On a winch's ratchet pivot, a 10.8 mm journal 13.2 mm long between a shoulder and a cheek, a 5 mm pawl swings against the shoulder, and this part has to keep it there without pinching it. Beside the pawl moves a flat spring link, 1.2 mm thick, which occupies 5 to 6.2 mm from the cheek; it straddles the pivot with a slot 14.5 mm wide and must be able to swing, but not slide off towards the cheek. Side forces are small, and the place is greased but open to the weather. The winch sells 50,000 a year.

One turned ring does both jobs. Its length is 7.8 mm; with the 5 mm pawl that makes 12.8 of the 13.2 mm, so 0.4 mm stays free.

The end towards the pawl is a neck of 13 mm diameter and 3.3 mm length, on which the link's slot has 0.75 mm of room each side. The rest is a collar 18 mm across and 4.5 mm long. It overlaps the slot by 1.75 mm on each side and stands 0.5 mm from the link, which therefore swings but cannot slide off.

The bore is 11 mm, 0.2 mm over the journal.

As it carries next to nothing, S235 will do. It is faced, necked and parted off drawn tube in one chucking, then zinc plated.

CAD program (FreeCAD, mm):

```python
"""Spacer. Its neck keeps the pawl by the shoulder, and its collar keeps the link from sliding off.

z = 0 is the end towards the pawl; the collar's end, at z = 7.8, faces the cheek.
"""

import FreeCAD as App
import Part
from FreeCAD import Vector

WIDTH = 90
PLATE = 3
INNER = WIDTH / 2 - PLATE
PAWL_T = 5
PAWL_X = 29
SLEEVE_D, PAWL_BORE, STEP_PLAY = 13, 11, 0.2
LINK_T = 1.2
LINK_BEND = 1.8
LINK_X = PAWL_X + PAWL_T + LINK_BEND
SPACER_D, SPACER_L, COLLAR_L = 18, INNER - PAWL_X - PAWL_T - STEP_PLAY, INNER - LINK_X - LINK_T - 0.5

step = SPACER_L - COLLAR_L

neck = Part.makeCylinder(SLEEVE_D / 2, step)
collar = Part.makeCylinder(SPACER_D / 2, COLLAR_L, Vector(0, 0, step))
bore = Part.makeCylinder(PAWL_BORE / 2, SPACER_L + 2, Vector(0, 0, -1))

result = neck.fuse(collar).cut(bore).removeSplitter()
Part.show(result)
```
